- A low parcel robot's body has a front and a rear shell, 3 mm thick, which meet at y = 0 with a 0.5 mm gap. This part joins them on the left, from 240 mm above the floor up to the roof's middle.
- Inside of the shells at the seam: upright at x = −227 up to z = 450, then leaning in by 16 degrees, then rounded into the roof at about z = 597.
- It stays on the front shell; the rear shell must come off for service. That shell has 4.5 mm holes at y = 7, z = 255, 340 and 425.
- A steady bulkhead has its front face at y = 0, with 4.5 mm holes at x = −30 and −125, z = 581. It carries the roof through this part.
- People lean on the roof with 150 N, half of it on this side.
- 200 a year.

The part has to follow a bent, leaning skin and take screws from two directions, sideways and from behind. A mould would need slides for that, too much for 200 a year, so it is sintered in PA12.

A 3 mm layer lies against both shells, 14 mm to each side of the seam. The front part is bonded; the rear shell laps on to the other. Just ahead of the seam a web 4 mm thick reaches 26 mm in from the outer skin and stiffens the edge.

Three bosses behind the side holes take 3.5 mm tapping screws in 2.8 mm pilots, so the rear shell comes off without disturbing the bond. Two bosses 12 mm long meet the bulkhead. A 13 mm screw through its sheet still has 10 mm in them. Each carries about 38 N of the leaning load.

CAD program (CadQuery, mm):

```python
"""Left seam rib."""

from math import cos, radians, sin, tan
import cadquery as cq

WALL = 3  # shells, mouldings and sheet panels
BOND = 0.1  # bond line
SEAM = 0.5  # between two panels
DRAFT = 1.5  # degrees
PILOT, BOSS_D = 2.8, 7  # for 3.5 mm tapping screws
SEAM_LAP, SEAM_SCREW_Y, SEAM_BOSS_H = 14, 7, 9  # of the strips behind the shells' seams
RUNNER_W, RUNNER_L, RUNNER_EDGE = 460, 480, 35
CREASE_Z, SLOPE, RIDGE_Y, RIDGE_R = 458, 33, -22, 55
LEAN_Z, LEAN = 450, 16  # above this height its sides lean in
RIDGE_RISE, BACK_FALL = 2, 10  # degrees
RIB_Z, RIB_WEB, RIB_DEPTH, RIB_SCREW_Z = 240, 4, 26, (255, 340, 425)
BULKHEAD_SCREW_X = (30, 125)
BULKHEAD_SCREW_Z = 581
UP = (0, 0, 1)
FAR = 600


def runner_body(inset, half):
    """The left side of the front (-1) or rear (1) half of the runner, around its seam."""
    def slope(y):
        return y, CREASE_Z + (y + RUNNER_L / 2) * tan(radians(SLOPE))

    ridge, seam, end = slope(RIDGE_Y)[1] - RIDGE_Y * tan(radians(RIDGE_RISE)), -half * 60, half * 150
    if half < 0:
        side = [(end, 0), (seam, 0), (seam, ridge + seam * tan(radians(RIDGE_RISE))), slope(RIDGE_Y), slope(end)]
    else:
        side = [(seam, 0), (end, 0), *[(y, ridge - y * tan(radians(BACK_FALL))) for y in (end, seam)]]
    core = cq.Workplane("YZ").polyline(side).close().offset2D(-RUNNER_EDGE, "intersection").extrude(-FAR)
    if half < 0:
        core = (
            core.edges("|X")
            .edges(cq.selectors.NearestToPointSelector((-FAR / 2, *slope(RIDGE_Y))))
            .fillet(RIDGE_R - RUNNER_EDGE)
        )

    # the plan narrows toward the half's own end
    x, spread = RUNNER_W / 2 - RUNNER_EDGE, half * tan(radians(DRAFT))
    plan = (
        cq.Workplane("XY")
        .polyline([(0, -FAR), (0, FAR), (-x + spread * FAR, FAR), (-x - spread * FAR, -FAR)])
        .close()
        .extrude(2 * FAR)
    )
    lean = cq.Plane(origin=(-x, 0, LEAN_Z), xDir=(spread, 1, 0), normal=(-1, spread, tan(radians(LEAN))))
    core = core.intersect(plan).cut(cq.Workplane(lean).rect(2 * FAR, 2 * FAR).extrude(FAR))

    # the sharp core grows to size, which rounds all its edges
    return core.shell(RUNNER_EDGE - inset).union(core)


def runner_lining(half, depth, reach):
    """A layer inside one half of the runner, from the seam on, on the left side."""
    return (
        cq.Workplane("XY")
        .box(FAR, reach, FAR, centered=(False, True, False))
        .translate((-FAR - SEAM / 2, half * reach / 2, RIB_Z))
        .intersect(runner_body(WALL + BOND, half))
        .cut(runner_body(depth, half))
    )


# bonded in the front shell; the rear shell laps on to it
rib = (
    runner_lining(-1, 2 * WALL + BOND, SEAM_LAP)
    .union(runner_lining(1, 2 * WALL + BOND, SEAM_LAP))
    .union(runner_lining(-1, RIB_DEPTH, RIB_WEB))
)

# bosses for the bulkhead's screws
bulkhead_screws = cq.Workplane("XZ").pushPoints([(-x, BULKHEAD_SCREW_Z) for x in BULKHEAD_SCREW_X])
rib = (
    rib.union(bulkhead_screws.circle(BOSS_D / 2 + 1).extrude(SEAM_BOSS_H + WALL))
    .cut(bulkhead_screws.circle(PILOT / 2).extrude(SEAM_BOSS_H + WALL))
)

# bosses for tapping screws, square to the outside of the rear shell
draft = radians(DRAFT)
skin_x = RUNNER_W / 2 - RUNNER_EDGE + RUNNER_EDGE / cos(draft) - SEAM_SCREW_Y * tan(draft)
skin = cq.Plane(origin=(-skin_x, SEAM_SCREW_Y, 0), xDir=UP, normal=(-cos(draft), sin(draft), 0))
screws = [(z, 0) for z in RIB_SCREW_Z]
bosses = (
    cq.Workplane(skin)
    .workplane(offset=-WALL - 1)
    .pushPoints(screws)
    .circle(BOSS_D / 2 + 0.5)
    .extrude(-SEAM_BOSS_H)
)
pilots = (
    cq.Workplane(skin)
    .workplane(offset=-1)
    .pushPoints(screws)
    .circle(PILOT / 2)
    .extrude(-WALL - SEAM_BOSS_H)
)

result = rib.union(bosses).cut(pilots)
```
